A toy drone's canopy has an opening in its front slope, and this grey "windscreen" closes it. It is only for looks, but thumbs will press on it. Datum: craft centre, nose -y, ground z 0, mm.

The ABS canopy has an egg-shaped recess, 0.6 deep, from y -40.7 to -15.7 and 20.8 wide at its widest, near y -31. Inside it runs a ledge 2 wide round the opening. The canopy's crown rises from z 41.7 at y -39 through 45.8 at y -32 and 49.2 at y -24 to 51.2 at y -16. Its half width there grows from 12.8 to 16.6, on a base at z 31. We need 100,000 a year. Nothing may show from outside that holds it.

With no visible fastening allowed, the screen is cemented to its ledge. Moulding it in ABS, like the canopy, lets one solvent cement join both.

It is an egg-shaped shell, 19.2 wide and 23.4 long, which leaves a gap of 0.8 all round. It laps the ledge by 1.2, so a thumb's push goes into the canopy and not into the glue line alone.

Both faces follow the canopy's curve. The lower one lies flat on the recess floor, 0.6 under the skin. At 1.05 thick, the screen stands 0.45 proud. The edges are cut straight up, so it drops into place from above and leaves a simple two-part mould.

The part in build123d (millimetres):

```python
"""Screen."""

import functools
import math
from build123d import *

CANOPY_BASE = 31
CANOPY = [(-47, 10, 35.5), (-43.5, 11.2, 38.8), (-39, 12.8, 41.7), (-32, 14.8, 45.8), (-24, 16, 49.2), (-16, 16.6, 51.2), (-8, 16.7, 52.1), (3, 16.5, 52.7), (14, 16.2, 52.1), (24, 15.6, 50.3), (32, 14.5, 47.8), (37.5, 13, 44.5), (41, 10.8, 40), (42.8, 7.5, 34.5)]
DOME = [(1, 0), (0.97, 0.27), (0.91, 0.53), (0.78, 0.77), (0.56, 0.92), (0.29, 0.98), (0, 1)]
RECESS, PANEL = 0.6, 1.05  # depth of the screen's recess, and the screen's thickness
SCREEN = [(0, -39.9), (5.3, -39.3), (8.2, -37), (9.6, -31.5), (9.3, -25.5), (7.2, -20), (4, -17.2), (0, -16.5)]


def sunk(grid, depth, closed):
    """A grid of points on a skin, each moved by depth along the skin's normal."""

    def run(a, p, b):
        return b - a if p in (a, b) else (p - a).normalized() + (b - p).normalized()

    def normal(i, j):
        row, last = grid[i], len(grid[i]) - 1
        a, b = (row[j - 1], row[(j + 1) % len(row)]) if closed else (row[max(j - 1, 0)], row[min(j + 1, last)])
        return run(a, row[j], b).cross(run(grid[max(i - 1, 0)][j], row[j], grid[min(i + 1, len(grid) - 1)][j])).normalized()

    return [[p + normal(i, j) * depth for j, p in enumerate(row)] for i, row in enumerate(grid)]


def vault(rows, profile, base, depth, crease=False):
    """A loft of upright arches that stand on z = base, round or creased at the top; a row is (one foot, the other foot, crown)."""
    shape = profile + [(-across, up) for across, up in profile[-2::-1]]
    side = math.copysign(1, rows[0][2] - base)
    grid = [[(Vector(*a) * (1 + s) + Vector(*b) * (1 - s)) / 2 + Vector(0, 0, base + (crown - base) * up) for s, up in shape] for a, b, crown in rows]
    if depth:
        inner = sunk(grid, side * depth, False)
        for row in inner:
            row[0], row[-1] = (Vector(p.X, p.Y, base - side * depth / 3) for p in (row[0], row[-1]))
        for k in (0, -1):  # the buried ends stay flat
            end = Plane(origin=grid[k][0], z_dir=(grid[k][-1] - grid[k][0]).cross(Vector(0, 0, 1)))
            inner[k] = [p.project_to_plane(end) for p in inner[k]]
        grid = inner
    spans = (slice(len(profile)), slice(len(profile) - 1, None)) if crease else (slice(None),)
    return Solid.make_loft([Wire([*(Edge.make_spline(row[span], parameters=list(range(len(row[span])))) for span in spans), Edge.make_line(row[-1], row[0])]) for row in grid])


@functools.cache
def canopy(depth=0):
    return vault([((w, y), (-w, y), top) for y, w, top in CANOPY], DOME, CANOPY_BASE, depth)


def upright(face, z0, z1):
    return Solid.extrude(Pos(0, 0, z0) * face, (0, 0, z1 - z0))


def screen_plan(grow):
    points = [Vector(p) for p in SCREEN + [(-x, y) for x, y in SCREEN[-2:0:-1]]]
    outward = [(b - a).cross(Vector(0, 0, 1)).normalized() for a, b in zip(points[-1:] + points[:-1], points[1:] + points[:1])]
    with BuildSketch() as plan:
        with BuildLine():
            half = [p + way * grow for p, way in zip(points, outward)][: len(SCREEN)]
            for hand in (1, -1):
                add(Edge.make_spline([(hand * p.X, p.Y) for p in half], [(hand, 0), (-hand, 0)], scale=False))
        make_face()
    return plan.face()


plan = screen_plan(0)
skin = canopy
bottom = 36

with BuildPart() as panel:
    add(upright(plan, bottom, 56))
    add(skin(RECESS - PANEL), mode=Mode.INTERSECT)
    add(skin(RECESS), mode=Mode.SUBTRACT)

result = panel.part
```
